This is the tail end of a drone that lands upright on two plug-in fins. Measure x from the middle between the fins and z from the ground.

The cone fills z = 11 to 104. Its outside follows the hull: half width 26 at z = 50 and 42 at z = 100, and 40 to 45 from the middle to front and back. Above, it is glued to the hull shells, which have 5.3 holes at x = 16, y = ±30. Rain leaves them through a notch in their floor, at x = 18 to 30, y = ±20. Behind x = 3 there is no shell, only the removable battery.

Each fin root is 12 thick, reaches up to z = 98 and seats at x = ±39. It brings a 7.9 tube at z = 68, a 5 peg, 6 long, at z = 36, and a snap tongue at z = 78 to 88, 2.4 thick, that hooks 22 inside the seat with a 1.5 barb on its left, as seen from the middle. A 10 x 8 tube, 76 long, joins the fins.

Landing puts 60 N on each fin, 235 out. A foam bumper, 56 x 18 x 10, sits below, centred at x = 3, with its face at z = 3. An 8 hole runs up through its middle. Rain from the hull must run out. 250 a year.

Two fins push up together, so their bending moments balance through the joining tube. The cone then has to pass on only 60 N a side. Two collars, each 8 mm long with a 1 mm lead-in, hold the tube: 60 N on 10 x 7 mm is 0.86 MPa, which nylon bears easily.

The inside is a nest of collars, peg bosses and tongue guides facing both ways, so I sinter it in PA12. The wall is 1 mm. It grows to 2.4 mm where the glued joint stops at x = 3, because the joint would start to peel there.

Each fin sits in a shallow recess with 0.3 mm a side. The peg hole is slotted along the chord, so only the tube sets the fin's height. The tongue snaps behind the inner end of its guide.

A 44 mm opening in the top lets the powder out. Rain enters through a 10 mm hole beside it and leaves through a 4 mm hole above the bumper, whose pocket is 2 mm deep.

The model, in build123d:

```python
"""Tail cone. Here x = 0 is where the hull shells meet, so the middle between the fins is at x = -30; z is from the ground."""

import math
from functools import cache
from build123d import *

WALL, THIN_WALL = 1.2, 1
SEAM = 0.3  # gap round the fin roots
DRAFT = 1  # from x = 0, where the hull shells meet
HULL = [(5, 11, -70, 10, 0.7, 0.7), (50, 26, -71, 11, 0.7, 0.8), (100, 42, -73, 15, 0.75, 0.9), (147, 50, -77, 25, 0.82, 0.96),
        (200, 54, -80, 30, 0.84, 1), (280, 56, -80, 35.5, 0.84, 1), (370, 56, -79, 42, 0.84, 1), (425, 55, -71, 44, 0.74, 1),
        (460, 53, -63, 43, 0.68, 0.95), (495, 48, -49, 38, 0.62, 0.85), (524, 39, -32, 31, 0.56, 0.75), (546, 25, -19, 21, 0.53, 0.62),
        (557, 13, -11, 11, 0.51, 0.53), (561, 3, -3, 3, 0.5, 0.5)]
TAIL_END, TAIL_Z, NOSE_Z = 11, 104, 433  # end of the tail cone; seams of tail cone and nose
NACELLE_X = -8
FIN_X, FIN_SEAT, FIN_ROOT = -30, 39, 61  # middle between the fins; from there to their seats and to the end of their roots
FIN = [(FIN_SEAT, 98, TAIL_END, 12), (FIN_ROOT, 97, 10, 12), (113, 92, 8, 11), (170, 76, 6, 9.5), (229, 57, 4, 8)]


def faired(rows, count):
    """Rows at even steps on curves that pass through the given ones without overshoot."""
    steps = [math.hypot(b[0] - a[0], max(abs(v - u) for u, v in zip(a[1:4], b[1:4]))) for a, b in zip(rows, rows[1:])]
    rates = [[(v - u) / h for u, v in zip(a, b)] for a, b, h in zip(rows, rows[1:], steps)]
    slopes = [rates[0], *([2 * p * q / (p + q) if p * q > 0 else 0 for p, q in zip(a, b)] for a, b in zip(rates, rates[1:])), rates[-1]]
    out = []
    for i in range(count):
        s, k = i * sum(steps) / (count - 1), 0
        while k < len(steps) - 1 and s > steps[k]:
            s, k = s - steps[k], k + 1
        t, h = s / steps[k], steps[k]
        out.append(tuple((1 + 2 * t) * (1 - t) ** 2 * a + t * (1 - t) ** 2 * h * p + t * t * (3 - 2 * t) * b + t * t * (t - 1) * h * q
                         for a, b, p, q in zip(rows[k], rows[k + 1], slopes[k], slopes[k + 1])))
    return out


def taper(depth, angle=DRAFT):
    return abs(depth) * math.tan(math.radians(angle))


def oval(z, half, back, belly, full_back, full_belly, y=0):
    """A level section of the hull, of four fair quarters; y stays 0 here."""
    middle = max(NACELLE_X + 2, back + 0.42 * (belly - back)) if y else 0
    quarters = []
    for x, full, side, way in ((belly, full_belly, -1, 1), (belly, full_belly, 1, -1), (back, full_back, 1, 1), (back, full_back, -1, -1)):
        flank, corner, crown = Vector(middle, y + side * half, z), Vector(x, y + side * (half - taper(x - middle)), z), Vector(x, y, z)
        poles = [flank + (corner - flank) * full * f for f in (0, 0.6, 1)] + [crown + (corner - crown) * full * f for f in (1, 0.6, 0)]
        quarters.append(Edge.make_bezier(*poles[::way]))
    return Wire(quarters)


def lofted(rows, count, inset=0, y=0):
    """A body along z through rows; with an inset, the room inside it."""
    rows = faired(rows, count)
    near = [(rows[max(k - 1, 0)], rows[min(k + 1, count - 1)]) for k in range(count)]
    wall = lambda a, b, i: inset * math.hypot(1, (b[i] - a[i]) / (b[0] - a[0]))
    rows = [(r[0], r[1] - wall(a, b, 1), r[2] + wall(a, b, 2), r[3] - wall(a, b, 3), *r[4:]) for r, (a, b) in zip(rows, near)]
    return Solid.make_loft([oval(*r, y=y) for r in rows if min(r[1], (r[3] - r[2]) / 2) > 2.5])


@cache
def hull(inset=0):
    return lofted(HULL, 44, inset)


def block(x, y, z):
    """A box between two bounds on each axis."""
    return Solid.make_box(x[1] - x[0], y[1] - y[0], z[1] - z[0], Plane((x[0], y[0], z[0])))


def rod(start, way, d, length):
    return Solid.make_cylinder(d / 2, length, Plane(start, z_dir=way))


def site(at, way, x_dir=None):
    """A place whose z points the given way."""
    return Plane(at, x_dir=x_dir, z_dir=way).location


def across(place):
    """The same place on the right side, for a piece that is symmetric about its own XZ plane."""
    plane, flip = Plane(place), lambda v: (v.X, -v.Y, v.Z)
    return site(flip(plane.origin), flip(plane.z_dir), flip(plane.x_dir))


def both(places):
    return [*places, *map(across, places)]


def pegs(places, d, z0, z1):
    """A boss or a hole at each place, from z0 to z1 along its axis."""
    return [place * rod((0, 0, z0), (0, 0, 1), d, z1 - z0) for place in places]


def funnels(places, d, deep):
    """The lead-in of a hole of diameter d that begins at each place and runs along its z."""
    return cones(places, d, deep, -0.5, FUNNEL_ANGLE)


def cones(places, d, z0, z1, angle=DRAFT):
    """A boss or a hole with draft: d across at z0, and widening toward z1."""
    return [place * Solid.make_cone(d / 2, d / 2 + taper(z1 - z0, angle), abs(z1 - z0), Plane((0, 0, z0), z_dir=(0, 0, z1 - z0))) for place in places]


def drafted(x0, x1, y, z, angle=DRAFT):
    """A box with these bounds at x0, which narrows toward x1; with a negative angle it widens."""
    ends = [(x, taper(x - x0, angle)) for x in (x0, x1)]
    return Solid.make_loft([Wire.make_polygon([(x, y[0] + s, z[0] + s), (x, y[1] - s, z[0] + s), (x, y[1] - s, z[1] - s), (x, y[0] + s, z[1] - s)]) for x, s in ends], ruled=True)


def join(*shapes):
    add(list(shapes), clean=False)


def cut(*shapes):
    add(list(shapes), mode=Mode.SUBTRACT, clean=False)


def keep(shape):
    add(shape, mode=Mode.INTERSECT, clean=False)


ANY = (-700, 700)
UP = (0, 0, 1)
BELLY_WAY = (1, 0, 0)
BACK_WAY = (-1, 0, 0)
FUNNEL = 3
FUNNEL_ANGLE = 27
BOND = 0.3  # glue line of round seats, on the diameter
PLAY, SLACK = 0.3, 0.5  # of the peg across its slot and of the tongue's barbed face; of the tongue's edges
BARB = 1.5  # depth of all snap barbs
BAY_X = -27.5
RIM_GAP = 0.4
RIM_X = BAY_X + RIM_GAP
TAIL_PEGS = both([Pos(-14, 30, TAIL_Z)])
TAIL_DOUBLER = (8, 20)  # half width and height of the thicker wall where the tail cone's glued joint ends
HULL_DRAIN_X, HULL_DRAIN_D = -6, 10  # the hull drains through a notch in the back shell and this hole in the tail cone's top
PEG_D = 5
PEG_H = 3
FINS = [Pos(FIN_X, 0, 0), Pos(FIN_X, 0, 0) * Rot(0, 0, 180)]
FIN_SPAR_Z = 68
FIN_SOCKET_D = 10
FIN_COLLAR = 8
FIN_PEG, FIN_PEG_H, DRAIN_D = site((FIN_SEAT, 0, 36), BACK_WAY), 6, 4
TONGUE_Z = (78, 88)
TONGUE_THICK = 2.4
TONGUE_CATCH = 22
BUMPER, BUMPER_SIZE, BUMPER_THICK, BUMPER_FLOOR = Pos(-27, 0, 3), (56, 18), 10, 1.5


def pin_slot(place, d, depth, lead_in=FUNNEL):
    """The hole for a pin that stops a plug-in piece turning: close across the chord, 1 longer along it, and with a funnel."""
    with BuildPart() as slot:
        with BuildSketch(Plane(place.position, x_dir=UP, z_dir=Plane(place).z_dir).offset(lead_in)) as section:
            SlotOverall(d + PLAY + 1, d + PLAY)
        extrude(amount=depth - lead_in)
        extrude(section.sketch, amount=-lead_in - 1, taper=-FUNNEL_ANGLE)
    return slot.part


def span(way, inset=0):
    """The length of the fuselage between its drafted ends, toward the belly (1) or the back (-1)."""
    return drafted(0, 99 * way, (-90, 90), (TAIL_Z + inset, NOSE_Z - inset))


def spigots(places, high=PEG_H):
    """Locating pegs with a lead-in."""
    return [*pegs(places, PEG_D, -1, high - 0.6), *(p * Solid.make_cone(PEG_D / 2, PEG_D / 2 - 0.6, 0.6, Plane((0, 0, high - 0.6))) for p in places)]


@cache
def make_tail_cone():
    half, catch, floor = FIN[0][3] / 2 + SEAM, FIN_SEAT - TONGUE_CATCH, BUMPER.position.Z + BUMPER_THICK
    guide = (-TONGUE_THICK / 2 - BARB, TONGUE_THICK / 2 + PLAY)
    with BuildPart() as room:  # walls, ribs and bosses
        join(hull(THIN_WALL))
        keep(block(ANY, ANY, (floor + BUMPER_FLOOR, TAIL_Z - THIN_WALL)))
        cut(block((RIM_X - TAIL_DOUBLER[0], RIM_X + TAIL_DOUBLER[0]), ANY, (TAIL_Z - TAIL_DOUBLER[1], TAIL_Z)) - hull(2 * WALL))
        for place in FINS:  # backing of each fin's seat, the collar of its socket, the boss for its peg and the guide of its tongue
            cut(place * block((FIN_SEAT - 1.5, 99), (-half - THIN_WALL, half + THIN_WALL), ANY), place * rod((FIN_SEAT, 0, FIN_SPAR_Z), BACK_WAY, 2 * half, FIN_COLLAR))
            cut(*pegs([place * FIN_PEG], PEG_D + 3.6, 0, FIN_PEG_H), place * block((catch, 99), (guide[0] - WALL, guide[1] + WALL), (TONGUE_Z[0] - 1.7, TONGUE_Z[1] + 1.7)))
    with BuildPart() as cone:
        join(hull())
        keep(block(ANY, ANY, (TAIL_END, TAIL_Z + 3)))
        cut(span(1), span(-1), room.part)
        cut(block((-99, RIM_X), ANY, (TAIL_Z + taper(RIM_X), 200)))
        for place in FINS:
            cut(place * block((FIN_SEAT, 99), (-half, half), (0, FIN[0][1] + SEAM)), pin_slot(place * FIN_PEG, PEG_D, FIN_PEG_H + 1, FUNNEL / 2))
            cut(*funnels([place * site((FIN_SEAT, 0, FIN_SPAR_Z), BACK_WAY)], FIN_SOCKET_D + BOND, 1))
            cut(place * block((catch - 1, 99), guide, (TONGUE_Z[0] - SLACK, TONGUE_Z[1] + SLACK)))
        cut(rod((-99, 0, FIN_SPAR_Z), BELLY_WAY, FIN_SOCKET_D + BOND, 198), rod((-44, 0, TAIL_Z - 3), UP, 44, 7), *pegs([BUMPER], DRAIN_D, 0, 15))
        cut(rod((HULL_DRAIN_X, 0, TAIL_Z - 3), UP, HULL_DRAIN_D, 7))
        with BuildSketch(Plane(BUMPER)):  # seat of the bumper
            SlotOverall(*(size + BOND for size in BUMPER_SIZE))
        extrude(amount=BUMPER_THICK, mode=Mode.SUBTRACT)
        join(*spigots(TAIL_PEGS))
    return cone.part


result = make_tail_cone()
```
